A clean-room machine stands on an open steel frame, 606 mm deep and 703 mm high from the underside of its floor plate to its top, and each side needs a closed, wipeable skin. Measured from the frame's rear bottom corner, the flush outer face has M6 threads at (23, 98), (583, 98), (23, 601), (583, 601) and (303, 668) mm. The skin must cover the frame's front and rear edges and end level with its top, where the next housing starts. It carries only its own weight and knocks from passing trolleys. Water splashes it, so no screw head may lie bare. We need 400 a year, for left and right sides.

The panel is a flat skin, so I rout it from 10 mm polypropylene plate, which splashes can't rust. At 610 × 703 mm it laps 2 mm past the frame at front and rear.

The thickness follows from hiding the screws. Each 6.6 mm hole has a well, 14 mm across and 7.5 mm deep, which leaves 2.5 mm under the washer. Washer (1.6 mm) and push-in cap (5 mm) then end 0.9 mm below the face.

The threads lie symmetrically about the frame's middle, so one panel serves both sides. Holes, wells and the 1.5 mm chamfer round the outer edges are all cut from the outer face, without turning the plate over.

The model, in CadQuery:

```python
"""Stand side panel.

It lies with its inner face on z = 0; x = 0 is the frame's middle, and y runs up from the frame's bottom edge.
SKIN_SCREWS gives the threads from the frame's rear edge and from the room's floor, which lies CASTOR_H below the frame.
"""

import cadquery as cq

CLEAR = {3: 3.4, 4: 4.5, 5: 5.5, 6: 6.6, 8: 9}
PLUG_D = 14
DEPTH = 606
STAND_TOP = 785
CASTOR_H = 82
SKIN_T, SKIN_LAP, SKIN_EDGE, SKIN_WELL = 10, 2, 1.5, 7.5
SKIN_SCREW_X, SKIN_SCREW_Z, SKIN_MIDDLE_Z = 23, (180, 683), 750
SKIN_SCREWS = [(x, z) for x in (SKIN_SCREW_X, DEPTH - SKIN_SCREW_X) for z in SKIN_SCREW_Z] + [(DEPTH / 2, SKIN_MIDDLE_Z)]

panel = (
    cq.Workplane("XY")
    .box(DEPTH + 2 * SKIN_LAP, STAND_TOP - CASTOR_H, SKIN_T, centered=(True, False, False))
    .faces(">Z")
    .edges()
    .chamfer(SKIN_EDGE)
)

# Screw holes through the panel, with wells for the caps in its upper face.
panel = (
    panel.faces(">Z")
    .workplane(origin=(0, 0, 0))
    .pushPoints([(x - DEPTH / 2, z - CASTOR_H) for x, z in SKIN_SCREWS])
    .cboreHole(CLEAR[6], PLUG_D, SKIN_WELL)
)

result = panel
```
